This is the body of a 60 mm robot wheel that can be driven sideways, and we need three a year. Twelve free rollers sit in it, centred 22.75 mm from the axle in the wheel's middle plane; seen from outside, each roller's axis leans 45° anticlockwise as it comes toward you. A roller is 3 mm thick and 14.5 mm over its rubber tyre, and turns on a 1.5 x 10 mm steel pin whose last 3 mm is knurled to 1.6 mm. The wheel is driven by a 20 mm disc with four M3 threads on a 14 mm circle, its face 9.5 mm inside the middle plane and a 5.6 mm screw head at its centre. Floor load is 20 N, worn rollers must be replaceable, and only the tyres may touch a hard floor.

Twelve slots at 45° are awkward to mill and would lock in a simple mould, but powder printing makes them without supports. PA12 is also tough enough to grip a knurled pin.

The body is 57 mm across and 11 mm wide, with 5 mm rim radii. Midway between two rollers the tyres still reach 29.1 mm from the axle, and the body 28.5 mm, so the nylon stays off the floor. Each slot is 3.8 mm wide and 16.6 mm across, which leaves the roller 0.4 mm at each side and about 1 mm all round.

A pin enters through a wider lead-in and stops on a shoulder, centred on its roller, with 3.1 mm of nylon holding it at each end. Behind the shoulder a 1 mm hole lets a punch drive it out again.

A 22 mm boss, 4 mm high, reaches the drive disc. Four countersunk M3 screws pass through from the outside, and a 6.2 mm bore clears the screw head at the centre.

The model, in FreeCAD:

```python
"""Left-hand wheel."""

from math import cos, radians, sin

import FreeCAD as App
import Part
from FreeCAD import Vector

WHEEL_D = 60
M3_CLEAR = 3.4
LEAD_IN = 0.3  # widens each pin hole's mouth, all round
PATTERN_D = 14
WHEEL_W, WHEEL_BODY_D, RIM_R = 11, 57, 5
WHEEL_BOSS_D, WHEEL_BOSS_H, WHEEL_BORE = 22, 4, 6.2
SINK_D = 5.8
SINK_DEPTH = 0.3
ROLLERS, ROLLER_ANGLE = 12, 45
TYRE_BORE, TYRE_CORD = 10.5, 2  # O-ring 10.5 x 2; each pin's way passes the next tyre by 0.4
ROLLER_CIRCLE = WHEEL_D / 2 - TYRE_BORE / 2 - TYRE_CORD
SLOT_D, SLOT_W = 16.6, 3.8
PIN_D = 1.5
PIN_L = 10
PIN_MOUTH_D = PIN_D + 2 * LEAD_IN
KNOCK_OUT_D = 1  # behind the shoulder that the pin stops on


def pattern(start=45, count=4, at=(0, 0)):
    """Holes of the servo disc pattern, a quarter turn apart."""
    return [(at[0] + PATTERN_D / 2 * cos(radians(start + 90 * i)), at[1] + PATTERN_D / 2 * sin(radians(start + 90 * i))) for i in range(count)]


def roller_plane(i, hand):
    """Middle plane of a roller in the wheel's frame; x points out along the spoke."""
    turn = App.Rotation(Vector(0, 0, 1), 360 / ROLLERS * i)
    slant = App.Rotation(Vector(1, 0, 0), -ROLLER_ANGLE if hand == "left" else ROLLER_ANGLE)
    return App.Placement(turn.multVec(Vector(ROLLER_CIRCLE, 0, 0)), turn * slant)


def pin_hole():
    """From the knock-out hole past the shoulder and the pin's seat to the lead-in; the roller's middle lies on z = 0."""
    seat = PIN_L / 2
    knock_out = Part.makeCylinder(KNOCK_OUT_D / 2, PIN_L - seat, Vector(0, 0, -PIN_L))
    pin = Part.makeCylinder(PIN_D / 2, 2 * seat, Vector(0, 0, -seat))
    lead_in = Part.makeCone(PIN_D / 2, PIN_MOUTH_D / 2, LEAD_IN, Vector(0, 0, seat))
    mouth = Part.makeCylinder(PIN_MOUTH_D / 2, PIN_L - seat - LEAD_IN, Vector(0, 0, seat + LEAD_IN))
    return knock_out.multiFuse([pin, lead_in, mouth]).removeSplitter()


hand = "left"

wheel = Part.makeCylinder(WHEEL_BODY_D / 2, WHEEL_W, Vector(0, 0, -WHEEL_W / 2))
wheel = wheel.makeFillet(RIM_R, [e for e in wheel.Edges if isinstance(e.Curve, Part.Circle)])

bottom = -WHEEL_W / 2 - WHEEL_BOSS_H
length = WHEEL_W + WHEEL_BOSS_H
wheel = wheel.fuse(Part.makeCylinder(WHEEL_BOSS_D / 2, WHEEL_BOSS_H, Vector(0, 0, bottom))).removeSplitter()
wheel = wheel.cut(Part.makeCylinder(WHEEL_BORE / 2, length + 2, Vector(0, 0, bottom - 1)))

sink_z = WHEEL_W / 2 - SINK_DEPTH
cone_h = (SINK_D - M3_CLEAR) / 2
for x, y in pattern():
    wheel = wheel.cut(Part.makeCylinder(M3_CLEAR / 2, length + 2, Vector(x, y, bottom - 1)))
    wheel = wheel.cut(Part.makeCylinder(SINK_D / 2, SINK_DEPTH + 1, Vector(x, y, sink_z)))
    wheel = wheel.cut(Part.makeCone(M3_CLEAR / 2, SINK_D / 2, cone_h, Vector(x, y, sink_z - cone_h)))

slot = Part.makeCylinder(SLOT_D / 2, SLOT_W, Vector(0, 0, -SLOT_W / 2))
hole = pin_hole()
planes = [roller_plane(i, hand).toMatrix() for i in range(ROLLERS)]
for tool in (slot, hole):
    for plane in planes:
        wheel = wheel.cut(tool.transformed(plane))

result = wheel.removeSplitter()
Part.show(result)
```
